Two cameras watch the ground behind a robot from beside its grass box. They need a firm mount that also closes an opening in the plastic corner cover.

Datum: mid-plane (x, to the left), rear axle (y, rearward), ground (z).

- Frame: an upright plate with its outer face at x = 200 and its rear edge at y = 160.
- Cover's opening: out to x = 298; z = 625 to 785 near the frame, narrowing to 628 to 782 at its outer end. Close it from inside; the cover's inner face lies at about y = 174 at that end and y = 186 near the frame.
- Depth camera: body 28 wide and 110 high with 6 mm corners, centred on x = 228, z = 705. It passes through from inside; M3 screws hold its ears 65 mm above and below centre.
- Colour camera: M14 body with flange and 17 mm nut, at x = 275, z = 740.
- Together the cameras weigh about 0.15 kg. Rain, hosing, vibration.
- 1,000 a year.

The cameras must keep their aim relative to the frame, so I fix them to steel and let the plastic cover float in front. One flat S235 plate, laser-cut and welded by its inner edge to the frame, does it without bends.

The plate runs from x = 200 to 332 and from z = 622 to 788. Round the opening the cover's wall stands 14 to 26 mm off the plate, so a lap of a few millimetres hides the gap only from straight behind: at a slant both eyes and hose water would get past the plate's edge. Beyond the opening's outer end the wall curves in towards the plate. At x = 332, 34 mm past that end, it is only 3 to 6 mm away, so the plate runs on to there.

Above and below, the plate laps the opening by 3 mm near the frame and 6 mm at its outer end. There I ask the cover's designer for two ribs, along the opening's upper and lower edges and on to x = 332. They reach in to 2 mm from the plate: 24 mm deep near the frame, 12 mm at the opening's outer end, and running out beyond it. Without them these two sides stay open at a slant. They lie along the cover's draw, so its mould needs no slide for them; a lip across the outer end would need one.

At 3 mm thick it takes M3 threads directly, six turns each, at z = 640 and 770, with no nuts to hold behind. The camera's slot has 0.3 mm of play all round and leaves 13.7 mm of plate beside the weld. The colour camera's hole is 14.3 mm, and 25.5 mm of steel lies between the two openings, which leaves room for its nut.

The model, in CadQuery:

```python
"""Left rear panel."""

import cadquery as cq

DEPTH_CAMERA_W = 110
DEPTH_CAMERA_H = 28
CAMERA_D = 14
REAR_PANEL = (332, 622, 788)  # outer edge, close to the cover's wall; bottom, top
REAR_DEPTH_AT = (228, 705)
REAR_CAMERA_AT = (275, 740)
RAIL_X = 192
RAIL_T = 8
RAIL_OUT = RAIL_X + RAIL_T
WALL_T = 3
CHEEK_REAR = 160


def cross_plane(y):
    """Sketch in (x, z); the normal is -y."""
    return cq.Workplane("XZ", origin=(0, y, 0))


d = CAMERA_D

(x, low, high), (u, z), w, h = REAR_PANEL, REAR_DEPTH_AT, DEPTH_CAMERA_H / 2 + 0.3, DEPTH_CAMERA_W / 2 + 0.3

panel = (
    cross_plane(CHEEK_REAR)
    .moveTo((RAIL_OUT + x) / 2, (low + high) / 2)
    .rect(x - RAIL_OUT, high - low)
    .extrude(WALL_T)
    .edges("|Y and >X")
    .fillet(6)
)

depth_camera = (
    cross_plane(CHEEK_REAR)
    .moveTo(u, z)
    .rect(2 * w, 2 * h)
    .extrude(WALL_T)
    .edges("|Y")
    .fillet(6.3)
)

screws = (
    cross_plane(CHEEK_REAR)
    .pushPoints([(u, z + k * (DEPTH_CAMERA_W / 2 + 10)) for k in (1, -1)])
    .circle(3 / 2)
    .extrude(WALL_T)
)

camera = cross_plane(CHEEK_REAR).moveTo(*REAR_CAMERA_AT).circle((d + 0.3) / 2).extrude(WALL_T)

result = panel.cut(depth_camera).cut(screws).cut(camera)
```
